We need the lamination for a servo motor's stator, stacked 160 mm long. All sizes are from the shaft axis.

The stack is shrunk into a housing bore of 124.75 mm. A groove at the bottom of that bore, 6.3 mm wide and reaching radius 63.5, sets its angle. Inside turns a six-pole rotor, 74.6 mm across; keep 0.7 mm of running gap. Its field is about 0.9 T at the gap, at 150 Hz.

The winding has nine coils, 40 degrees apart, the first side at 50 degrees from the right. Each coil spans 60 degrees and has 60 wires of 1.0 mm per side, inside a 0.3 mm liner. The wires enter from the bore.

The stack is welded along its outside before winding, and nothing may then stand proud of the bore fit. Peak torque is 75 N m. At 0.5 mm a sheet we use 960,000 a year.

Nine coils with two sides each fill 18 slots, one every 20 degrees. At nearly a million sheets a year, stamping from 0.5 mm M400-50A is the process.

The bore is 76 mm. Teeth are 7 mm wide with parallel sides, so the flux is even along them: 0.9 × 13.3 / 7 = 1.7 T. The slots end at radius 53 and leave a yoke of 9.5 mm. A slot then has about 118 mm² for 47 mm² of copper, a fill of 40%, which leaves room for liner and enamel. Its mouth is 3 mm wide, so the 1.0 mm wires pass while the tooth tips still cover most of the gap. The slot's outer corners have 2 mm radii.

Outside, the sheet is 125 mm across, 0.25 mm tight in the housing. A tab 6 mm wide and 0.7 mm high sits in the groove; it only clocks the stack. Six notches of 1.5 mm radius take the weld seams below the surface. They lie behind teeth, where the iron is deepest.

The model, in CadQuery:

```python
"""Stator sheet."""

import math
import cadquery as cq

STATOR_KEY = 6
STATOR_KEY_HEIGHT = 0.7
SHEET_T = 0.5
STATOR_D, STATOR_BORE = 125, 76
SLOTS = 18
SLOT_PITCH = 360 / SLOTS
SLOT_MOUTH, TOOTH_TIP, TOOTH_WIDTH = 3, 1, 7
SLOT_INNER_R, SLOT_OUTER_R, SLOT_CORNER = 40, 53, 2
WELD_NOTCH_R, WELD_NOTCHES = 1.5, 6
FIRST_SLOT = 50  # degrees


def tan(degrees):
    return math.tan(math.radians(degrees))


def slot_half_width(r, inset=0.0):
    return r * tan(SLOT_PITCH / 2) - (TOOTH_WIDTH / 2 + inset) / math.cos(math.radians(SLOT_PITCH / 2))


def slot_cutter():
    """A half-closed slot, from inside the bore."""
    tip, gap, shoulder = STATOR_BORE / 2 + TOOTH_TIP, SLOT_MOUTH / 2, slot_half_width(SLOT_INNER_R)
    side = [(STATOR_BORE / 2 - 1, gap), (tip, gap), (SLOT_INNER_R, shoulder), (SLOT_OUTER_R, slot_half_width(SLOT_OUTER_R))]
    return (
        cq.Workplane("XY")
        .polyline([(r, -w) for r, w in side] + side[::-1])
        .close()
        .extrude(SHEET_T)
        .edges("|Z and >X")
        .fillet(SLOT_CORNER)
    )


key_length = STATOR_D / 2 + STATOR_KEY_HEIGHT
key = cq.Workplane("XY").center(0, -key_length / 2).rect(STATOR_KEY, key_length).extrude(SHEET_T)
bore = cq.Workplane("XY").circle(STATOR_BORE / 2).extrude(SHEET_T)

part = cq.Workplane("XY").circle(STATOR_D / 2).extrude(SHEET_T).union(key).cut(bore)

slot = slot_cutter()
for k in range(SLOTS):
    part = part.cut(slot.rotate((0, 0, 0), (0, 0, 1), FIRST_SLOT + k * SLOT_PITCH))

# for the stack's weld seams
weld_notches = (
    cq.Workplane("XY")
    .polarArray(STATOR_D / 2, 0, 360, WELD_NOTCHES)
    .circle(WELD_NOTCH_R)
    .extrude(SHEET_T)
)

result = part.cut(weld_notches)
```
